- Purpose: clamps the inner race of a turntable bearing from above and carries a robot arm's shoulder bracket.
- Datum: the bearing's axis.
- Bearing: inner race 75 mm bore, 82 mm outside. Beyond 82 mm are the seal and the fixed race, which the disc must not cover.
- Four M3 clamp screws pass through to a matching disc below. They stand at 36 mm radius on the x and y axes and touch the bore.
- Shoulder bracket: four M3 screws at (±24, 0) and (±24, −10.25), with 5.5 mm nuts against both faces of the disc.
- Load: up to 2.1 N m, tipping the bracket along x.
- 1,000 a year, for use in dry rooms.

The diameter has a narrow window. The disc has to cover part of a race that runs from 75 to 82 mm and touch nothing outside it. At 80 mm it bears on 2.5 mm of the race and stays 1 mm inside its edge.

The tipping load reaches the disc through screw pairs 48 mm apart, so 2.1 / 0.048 = 44 N a pair. The disc is held at the bearing's bore, 13.5 mm further out, with 2.1 / 0.075 = 28 N a side. Across the holes, (64 − 6.4) × 2² / 6 = 38 mm³ resists 28 × 13.5 = 378 N mm, which is 10 MPa. Sheet of 2 mm in 5052-H32 is ample.

All eight holes are 3.2 mm and come straight from the laser. The clamp holes keep 2.4 mm of metal to the rim.

The model, in build123d:

```python
"""Upper disc."""

from math import cos, radians, sin
from build123d import *

M3_HOLE = 3.2
SHEET = 2
BEARING_BORE = 75
DISC_D = 80
DISC_SCREW_R = (BEARING_BORE - 3) / 2
SERVO_OFF = 10.25
WING_HOLES = [(s * 24, y) for s in (-1, 1) for y in (0, -SERVO_OFF)]  # for the shoulder bracket's M3 screws


def eyes(spots, d):
    with Locations(*spots):
        Circle(d / 2, mode=Mode.SUBTRACT)


def polar(r, angle):
    return r * cos(radians(angle)), r * sin(radians(angle))


def square_on(r):
    return [polar(r, a) for a in (0, 90, 180, 270)]


with BuildPart() as disc:
    with BuildSketch():
        Circle(DISC_D / 2)
        eyes(square_on(DISC_SCREW_R), M3_HOLE)
        eyes(WING_HOLES, M3_HOLE)
    extrude(amount=SHEET)

result = disc.part
```
